A toy car needs a tail fin on its left rear deck, which also serves as the stop for the hood when that flips over onto the car's back. Measured from the ground midway between the car's side hinges (x to the left, y toward the tail, z up), the deck lies near z = 20 and has two upright 2.05 mm holes at x = 12.1, y = 20.5 and 24.6. The front one goes right through the deck, which is 1.3 mm thick; the rear one has its floor at z = 16.4. The open hood's edge, at x = 10.6, comes to rest at about y = 29, z = 27.4. The hood weighs about 2 g and its spring puts in some 11 mJ, shared with the fin on the other side. Children will also pick the car up by it and drop it on hard floors. 100,000 a year.

The fin has to look like a wing and work as a buffer, so it is an upright post with a sloping blade, moulded together in ABS.

The post runs from x = 10.1 to 12.1, which puts 0.5 mm of it under the hood's edge, and its rear corner stands at z = 27.4 where the hood lands. It runs along cabin and deck for about 18 mm, so the blow spreads into both. The blade is 1.2 mm thick and rises outward at 30°; two ribs tie it to the post.

The groove between post and blade would be an undercut. It is filled instead, and the fin draws sideways. So do the three raised lines on top of the blade: their outer flanks lie at 25° to it, 0.43 mm along it for their 0.2 mm of height, which gives them 5° of draft. At 60°, like the lines' other sides, these flanks would drop 0.12 mm behind the crests and catch in the mould. The two 2.0 mm pegs have their axes in the post's outer face, so the mould can part there. They are cemented into the deck, and two of them keep the fin from turning. The underside follows the deck and cabin with 0.03 mm to spare.

CAD program (build123d, mm):

```python
"""Fin left."""

import math
from bisect import bisect
from functools import cache
from itertools import accumulate
from build123d import *

DRAFT = 1.0
RELIEF = 0.2
SHOULDER_R = 1.5
PEG_D = 2.0
PEG_LENGTH = 2.6
SEAM = 10.6
FLANK_X = 20.6
TAIL = 29.7
SCREWS_A = [(12.1, 7.0), (12.1, 24.6)]
BODY_PLAN = [(19.4, -5), (FLANK_X, 7, 60), (FLANK_X, 19, 40), (19.4, TAIL - 0.5, 4.5), (0, TAIL, 60)]
BODY_TIERS = [(SEAM, 0), (17.6, 0.2), (22.6, 2.0)]  # height, inset
DECK_A = [(-3, 21.5, 21.2), (8, 21.5, 21.1), (16, 21.0, 20.5), (24, 19.8, 19.3), (32, 18.2, 17.7)]  # y, height at the middle and at the side
CABIN_A_BASE = 17
CABIN_A = [(-20.2, 5, 19.6, 3), (-19.2, 9.2, 21.6, 3), (-17.5, 12, 23.8, 3.1), (-14, 14.5, 26.6, 3.2), (-8, 15.9, 29.3, 3.2), (0, 16.5, 30.7, 3.1),
           (7, 16.5, 30.1, 3), (14, 15.2, 27.4, 3), (20, 11.5, 23.4, 3), (24.5, 6, 19.6, 3)]  # y, half width, top, fullness
FIN_X, FIN_FOOT, FIN_TOP, FIN_Y, FIN_RISE, FIN_PEGS_Y = (10.1, 12.1), 18.9, 27.4, (11.5, 29.4), 30, (20.5, SCREWS_A[1][1])
FIN_POST = [(FIN_Y[0], FIN_FOOT), (FIN_Y[1], FIN_FOOT), (FIN_Y[1], FIN_TOP, 0.6), (FIN_Y[0] + 9, FIN_TOP + 0.4, 40), (FIN_Y[0], FIN_TOP - 0.2)]
BLADE = [(-1, 14.8), (0.8, 15.6), (8.0, 22.6, 0.6), (9.0, 31.3, 0.5), (6.4, 31.6), (5.9, 31.1), (2.8, 31.1, 0.5), (2.0, 29.35), (-1, 29.3)]  # along the slope, y
CUT = Mode.SUBTRACT


def spot(axis, u, v, w):
    return {"x": Vector(w, u, v), "y": Vector(u, w, v), "z": Vector(u, v, w)}[axis]


def whole(half):
    return [*half, *((-p[0], *p[1:]) for p in reversed(half) if p[0])]


def rect(u0, u1, v0, v1, r=0):
    return [(u0, v0, r), (u1, v0, r), (u1, v1, r), (u0, v1, r)]


def outline(axis, w, points, inset=0.0):
    """A closed outline across an axis, with its corner radii, moved inward by inset."""
    spots = [Vector(p[0], p[1]) for p in points]
    sense = math.copysign(1, sum(a.cross(b).Z for a, b in zip(spots, spots[1:] + spots[:1])))
    corners = []
    for k, p in enumerate(points):
        come, go = (spots[k] - spots[k - 1]).normalized(), (spots[(k + 1) % len(spots)] - spots[k]).normalized()
        turn = math.atan2(come.cross(go).Z, come.dot(go)) * sense
        inward = Vector(-come.Y - go.Y, come.X + go.X).normalized() * sense
        tip = spots[k] + inward * (inset / math.cos(turn / 2))
        r = max(p[2] - math.copysign(1, turn) * inset, 0.15) if p[2:] and p[2] else 0
        run, crest = r * abs(math.tan(turn / 2)), math.copysign(r / math.cos(turn / 2) - r, turn)
        corners.append([spot(axis, q.X, q.Y, w) for q in (tip - come * run, tip + inward * crest, tip + go * run)])
    edges = []
    for (a, b, c), following in zip(corners, corners[1:] + corners[:1]):
        if (c - a).length > 1e-6:
            edges.append(Edge.make_three_point_arc(a, b, c))
        if (following[0] - c).length > 1e-6:
            edges.append(Edge.make_line(c, following[0]))
    return Wire(edges)


def lean(height, draft=DRAFT):
    return abs(height) * math.tan(math.radians(draft))


def tiers(axis, points, levels, inset=0.0):
    return Solid.make_loft([outline(axis, w, points, inset + step) for w, step in levels], ruled=True)


def pad(axis, points, start, end, draft=DRAFT, inset=0.0):
    """An extrusion that narrows from start to end by its draft."""
    if not draft:
        return Solid.extrude(Face(outline(axis, start, points, inset)), spot(axis, 0, 0, end - start))
    return tiers(axis, points, [(start, 0), (end, lean(end - start, draft))], inset)


def rod(axis, u, v, d, start, end, draft=0.0):
    at = Plane(spot(axis, u, v, start), z_dir=spot(axis, 0, 0, end - start))
    if not draft:
        return Solid.make_cylinder(d / 2, abs(end - start), at)
    return Solid.make_cone(d / 2, d / 2 - lean(end - start, draft), abs(end - start), at)


def evened(rows, count):
    """Rows at even steps, on curves that pass through the given ones without overshoot."""
    steps = [math.hypot(b[0] - a[0], b[1] - a[1]) for a, b in zip(rows, rows[1:])]
    rates = [[(v - u) / h for u, v in zip(a, b)] for a, b, h in zip(rows, rows[1:], steps)]
    slopes = [rates[0], *([2 * p * q / (p + q) if p * q > 0 else 0 for p, q in zip(a, b)] for a, b in zip(rates, rates[1:])), rates[-1]]
    out = []
    for i in range(count):
        s, k = i * sum(steps) / (count - 1), 0
        while k < len(steps) - 1 and s > steps[k]:
            s, k = s - steps[k], k + 1
        t, h = s / steps[k], steps[k]
        out.append([(1 + 2 * t) * (1 - t) ** 2 * a + t * (1 - t) ** 2 * h * p + t * t * (3 - 2 * t) * b + t * t * (t - 1) * h * q
                    for a, b, p, q in zip(rows[k], rows[k + 1], slopes[k], slopes[k + 1])])
    return out


def arch_section(y, half, top, fullness, base, foot):
    """A full-shouldered arch on base, whose drafted sides go on down to foot."""
    high, spans = top - base, 16
    turns = [k * math.pi / 400 for k in range(401)]
    rise = [math.sin(t) ** (2 / fullness) if 0 < k < 400 else 0 for k, t in enumerate(turns)]
    slant = lean(high, 2 * DRAFT)
    fine = [Vector((half - slant * r) * math.copysign(abs(math.cos(t)) ** (2 / fullness), math.cos(t)), y, base + high * r) for t, r in zip(turns, rise)]
    down = Vector(lean(base - foot, 2 * DRAFT), 0, foot - base)
    fine = [fine[0] + down, *fine, fine[-1] + Vector(-down.X, 0, down.Z)]
    run = [0, *accumulate((b - a).length for a, b in zip(fine, fine[1:]))]
    marks = [(bisect(run, s := run[-1] * k / spans) - 1, s) for k in range(1, spans)]
    points = [fine[0], *(fine[i] + (fine[i + 1] - fine[i]) * ((s - run[i]) / (run[i + 1] - run[i])) for i, s in marks), fine[-1]]
    ways = [Vector(-slant, 0, way * high).normalized() * (run[-1] / spans) for way in (1, -1)]
    return Wire([Edge.make_spline(points, ways, parameters=list(range(spans + 1)), scale=False), Edge.make_line(fine[-1], fine[0])])


def dome(rows, base, inset=0.0):
    """A rounded body along y through rows (y, half width, top, fullness), its skin moved inward by inset."""
    rows, wires = evened(rows, 18), []
    for k, (y, half, top, fullness) in enumerate(rows):
        dy, dw, dz = (b - a for a, b in zip(rows[max(k - 1, 0)][:3], rows[min(k + 1, len(rows) - 1)][:3]))
        shift = inset * dw / math.hypot(dy, dw)
        wires.append(arch_section(y + shift, half - inset * dy / math.hypot(dy, dw), top + shift * dz / dy - inset * math.hypot(1, dz / dy), fullness, base, base - 1 - max(inset, 0)))
    return Solid.make_loft(wires)


def under(rows, half, inset=0.0):
    """All that lies under a crowned panel through rows (y, height at the middle, height at x = half)."""
    wires, reach = [], 30
    for y, middle, edge in evened(rows, 9):
        side, foot = middle - (middle - edge) * (reach / half) ** 2 - inset, -6 - inset
        wires.append(Wire([Edge.make_three_point_arc((reach, y, side), (0, y, middle - inset), (-reach, y, side)),
                           *Wire.make_polygon([(-reach, y, side), (-reach, y, foot), (reach, y, foot), (reach, y, side)], close=False).edges()]))
    return Solid.make_loft(wires)


def shouldered(body, inset):
    """Rounds the edge of a body's crowned top. The inside of a shell stays sharp."""
    top = max((f for f in body.faces() if f.normal_at().Z > 0.8), key=lambda f: f.area)
    return body if inset > 0 else body.solid().fillet(SHOULDER_R - inset, top.edges())


@cache
def cabin_a(inset=0.0):
    return dome(CABIN_A, CABIN_A_BASE, inset)


@cache
def rear_deck(inset=0.0):
    levels = [(z - (inset > 0) * (z == SEAM), step) for z, step in BODY_TIERS]
    return shouldered(tiers("z", whole(BODY_PLAN), levels, inset) & under(DECK_A, FLANK_X, inset), inset)


def blade_place():
    """The blade's plane: it rises outward from the post."""
    return Plane((FIN_X[1] - 0.1, 0, FIN_TOP - 1.7), x_dir=Vector(1, 0, 0).rotate(Axis.Y, -FIN_RISE), z_dir=Vector(0, 0, 1).rotate(Axis.Y, -FIN_RISE)).location


def raised_line(u, y):
    """A line on top of the blade, given by its crest. Its outer flank lies 5 degrees flatter than the blade rises, so that it draws sideways."""
    deep, flank = RELIEF + 0.1, FIN_RISE - 5
    side, run = lean(deep, 30), lean(deep, 90 - flank)
    foot = rect(u[0] - side, u[1] + run, y[0] - side, y[1] + side)
    return Solid.make_loft([outline("z", 0.6 + RELIEF - deep, foot), outline("z", 0.6 + RELIEF, rect(*u, *y))], ruled=True)


@cache
def make_fin_left():
    with BuildPart() as fin:
        # The groove between post and blade is filled, so that the fin draws sideways
        add([pad("x", FIN_POST, FIN_X[1], FIN_X[0]), pad("x", FIN_POST, FIN_X[1], FIN_X[1] + 4, -DRAFT) & blade_place() * pad("z", BLADE, 0, 3, 0)])
        add(pad("x", [(19, FIN_FOOT + 0.05), (FIN_Y[1] - 0.05, FIN_FOOT + 0.05), (FIN_Y[1] - 0.05, 23.3, 0.4), (22.5, 23.3), (19, 21)], FIN_X[1] - 0.5, FIN_X[1] + 1.4))
        for y in (19.5, 25):
            add(pad("y", [(FIN_X[1] - 0.5, 22), (FIN_X[1] + 0.6, 22), (FIN_X[1] + 3, FIN_TOP - 0.1), (FIN_X[1] - 0.5, FIN_TOP - 1.8)], y, y + 1.1, 0))
        add(blade_place() * pad("z", BLADE, -0.6, 0.6, 0))
        add([blade_place() * raised_line(u, y) for u, y in (((3.83, 4.17), (20.23, 24.77)), ((4.63, 4.97), (27.53, 30.47)), ((7.43, 7.77), (28.23, 30.57)))])
        add([rear_deck(-0.03), cabin_a(-0.03)], mode=CUT)
        add([rod("z", FIN_X[1], y, PEG_D, top - PEG_LENGTH - 0.6, top + 0.6) for y, top in zip(FIN_PEGS_Y, (20.8, 20))])
    return fin.part


result = make_fin_left()
```
